The mower's cutting height is set by a small gearmotor through one pair of gears. You have the smaller gear.

Measured up from the tip of the motor's shaft:
- The shaft is 6 mm across and 5.5 mm over its flat, which is 12 mm long.
- The mating gear is moulded in acetal: module 1, 50 teeth, 20° pressure angle, teeth from 1.5 to 7.5 mm. Its axis is 35 mm away.
- A fixed boss ends 0.6 mm below the tip; the motor's own collar ends 15 mm above it.

The motor gives 0.18 N m at 200 rpm, in both directions, for less than half a minute at a time. It should be quiet. The space is dry. 100,000 a year.

The distance settles the tooth count: 2 × 35 - 50 = 20 teeth of module 1, enough to avoid undercut at 20°.

The load is light. At the 10 mm pitch radius 0.18 N m is 18 N, and over the 6 mm that mesh it bends a tooth with about 9 MPa. A moulded plastic gear carries that and runs quietly. I choose PA6 because it wears better against the acetal wheel than acetal on acetal would.

The teeth are 7.5 mm long and overlap the wheel's at both ends, so a small error in height costs no contact. They are 0.1 mm thinner than nominal, which leaves play for the scatter of moulded gears.

The D-shaped bore is 5.92 mm, a light press fit, and the flat takes the torque. A ring groove from above leaves walls of about 2 mm round the bore and under the teeth, so the gear cools evenly and stays round.

The model, in CadQuery:

```python
"""Lift pinion."""

from math import acos, cos, degrees, radians, sin, tan
import cadquery as cq

MODULE = 1
PINION_TEETH = 20


def turns(count, first=0):
    return [first + 360 * k / count for k in range(count)]


def spur(teeth, z0, z1, first=0):
    """Involute teeth of 20 degrees, with a tooth at the first angle and backlash for moulded gears."""
    pitch = MODULE * teeth / 2
    base, root, tip = pitch * cos(radians(20)), pitch - 1.25 * MODULE, pitch + MODULE

    def involute(r):
        return degrees(tan(acos(base / r)) - acos(base / r)) if r > base else 0

    def half(r):
        return 90 / teeth - degrees(0.05 / pitch) + involute(pitch) - involute(r)

    def at(r, a):
        return (r * cos(radians(a)), r * sin(radians(a)))

    outline = cq.Workplane("XY", origin=(0, 0, z0)).moveTo(*at(root, first - half(root)))
    for a in turns(teeth, first):
        outline = (
            outline
            .threePointArc(at(pitch, a - half(pitch)), at(tip, a - half(tip)))
            .lineTo(*at(tip, a + half(tip)))
            .threePointArc(at(pitch, a + half(pitch)), at(root, a + half(root)))
            .lineTo(*at(root, a + 360 / teeth - half(root)))
        )
    return outline.close().extrude(z1 - z0)


def d_bore(z0, z1):
    """A press fit on a 6 mm shaft, 5.5 over its flat."""
    flat = cq.Workplane("XY", origin=(0, 2.47, z0)).box(6, 1.53, z1 - z0, centered=(True, False, False))
    return cq.Workplane("XY", origin=(0, 0, z0)).circle(5.92 / 2).extrude(z1 - z0).cut(flat)


def make_lift_pinion():
    groove = (
        cq.Workplane("XZ")
        .polyline([(5.2, 2.8), (6.6, 2.8), (6.75, 8), (5.05, 8)])
        .close()
        .revolve(360, (0, 0, 0), (0, 1, 0))
    )
    return spur(PINION_TEETH, 0.5, 8, first=180 / PINION_TEETH).cut(d_bore(0, 8)).cut(groove)


result = make_lift_pinion()
```
